A magnet rod gathers beads at its lower end; this piece joins the magnet to the bar that lifts it. Datum: underside of the bar.

- Fix in an M3 thread through the bar, which is 12.7 mm thick.
- Hold a closed tip whose lower end is 89.1 mm below the datum. The tip is 20.3 mm long and 4.2 mm across, with a 3.57 mm bore that is open for 5 mm above a 3.5 mm magnet.
- Slide through a 4.5 mm guide bore.
- Carry 5 N of push when a sleeve is stripped.
- Keep beads from gathering at the magnet's upper pole.
- Resist salt vapour and disinfectant.
- 3,200 a year.

The upper pole is the real problem: over a non-magnetic stem it would collect a second ring of beads, 15 mm above the tip. I make the stem of ferritic 430, which is magnetic and leads the field upward, away from the liquid, yet resists corrosion.

It is turned from ground bar of 4.2 mm, flush with the tip, and is 68.8 mm long between shoulders. Below, a 3.5 × 5 mm spigot fills the open bore of the tip and is bonded there, in contact with the magnet. Above, an M3 end 8 mm long, with a relief at its root, lets the shoulder seat against the bar and so sets the rod's length.

As a free column of 89 mm the rod would buckle at about π² × 200,000 × 15.3/(4 × 89²) = 950 N, far above 5 N.

CAD program (FreeCAD, mm):

```python
"""Rod stem. A spigot for the cap below, an M3 thread with its relief above. It is magnetic and leads off the upper pole, so that the beads gather at the tip.

z = 0 is the lower shoulder, where the cap ends; the brief's datum, the underside of the bar, lies at z = STEM_L = 68.8. z is up."""

import FreeCAD as App
import Part
from FreeCAD import Vector

SLEEVE_L = 77
SLEEVE_WALL = 0.7
SLEEVE_POINT = 1
BUFFER_T = 2
EJECT = 4  # so far the rods go on past the sleeve bar to push the sleeves off
SLEEVE_BAR_Z = (326, 334)
MAGNET_BAR_Z = SLEEVE_BAR_Z[1] + BUFFER_T + EJECT
ROD_D = 4.2
ROD_PLAY = 0.2
CAP_FLOOR = 0.3
SPIGOT_L = 5
ROD_THREAD = 8
MAGNET_D, MAGNET_L = 3.5, 15  # NdFeB: 0.55 T at the rod's tip
ROD_TIP_Z, CAP_L = SLEEVE_BAR_Z[0] - SLEEVE_L + SLEEVE_POINT + SLEEVE_WALL + ROD_PLAY, CAP_FLOOR + MAGNET_L + SPIGOT_L


def turned(*profile):
    """A solid of revolution about z through (radius, z), closed on the axis."""
    corners = [(0, profile[0][1]), *profile, (0, profile[-1][1]), (0, profile[0][1])]
    wire = Part.makePolygon([Vector(r, 0, z) for r, z in corners])
    return Part.Face(wire).revolve(Vector(0, 0, 0), Vector(0, 0, 1), 360)


STEM_L = MAGNET_BAR_Z - ROD_TIP_Z - CAP_L
STEM_PROFILE = ((MAGNET_D / 2 - 0.2, -SPIGOT_L), (MAGNET_D / 2, 0.2 - SPIGOT_L), (MAGNET_D / 2, 0), (ROD_D / 2, 0), (ROD_D / 2, STEM_L), (1.15, STEM_L), (1.15, STEM_L + 1.3),
                (1.5, STEM_L + 1.3), (1.5, STEM_L + ROD_THREAD - 0.4), (1.1, STEM_L + ROD_THREAD))

result = turned(*STEM_PROFILE)
Part.show(result)
```
